Behind the main plate of a plate shear's moving beam, a level plate must close the underside of a triangular section, which up to 110 kN of side thrust at the blade tries to twist, and must carry the back gauge. With x from mid-length and y rearward from the cut line, the main plate is 2670 mm long with its rear face at y 63, a sloping back plate comes down at y 491, its foot covering y 452 to 491, and fixed roller pins that the beam passes reach in to x ±1359. The gauge weighs 200 kg and hangs from two arms at x ±750; M16 × 40 screws come up through pads 15 mm thick and 60 mm wide, centred at y 160 and 470, 100 mm to each side of an arm's middle; the shear is built 60 times a year.

An open section twists easily, so this plate joins main plate and sloping back along their whole length: 2670 mm, which stays 24 mm clear of the roller pins. It runs from y 63 to 520. That gives the rear pads, which end at y 500, a full seat, and leaves a 29 mm ledge behind the sloping plate for its weld.

The gauge's 2 kN is little for eight M16 screws, and their grip decides the thickness. After a 15 mm pad, 25 mm of each screw is left, about one and a half diameters, and 30 mm of plate takes all of it.

The plate is flame cut from S235, which welds well. The eight holes are tapped on the welded beam, so that shrinkage does not set the gauge's arms askew. The front four go right through into the hollow. The rear four, at y 470, come up under the sloping plate's foot: their core holes are drilled 34 mm deep, 4 mm into the foot, and a bottoming tap then cuts the 25 mm of full thread that the screws need.

The part in CadQuery (millimetres):

```python
"""Beam deck."""

import cadquery as cq

SIDES = (-1, 1)  # left, right
BEAM_HALF = 1335
BEAM_FRONT = 3
BEAM_T = 60
BEAM_BACK = BEAM_FRONT + BEAM_T
DECK_T = 30
DECK_BACK = 520
ARM_X = 750
ARM_PAD_YS = (160, 470)
ARM_PAD_SCREW = 100
SCREW_D = 16

result = (
    cq.Workplane("XY")
    .moveTo(0, (BEAM_BACK + DECK_BACK) / 2)
    .rect(2 * BEAM_HALF, DECK_BACK - BEAM_BACK)
    .extrude(DECK_T)
    # Tapped holes, plain at the thread's diameter
    .faces(">Z")
    .workplane(origin=(0, 0, DECK_T))
    .pushPoints([(s * ARM_X + e * ARM_PAD_SCREW, y) for s in SIDES for e in SIDES for y in ARM_PAD_YS])
    .hole(SCREW_D)
)
```
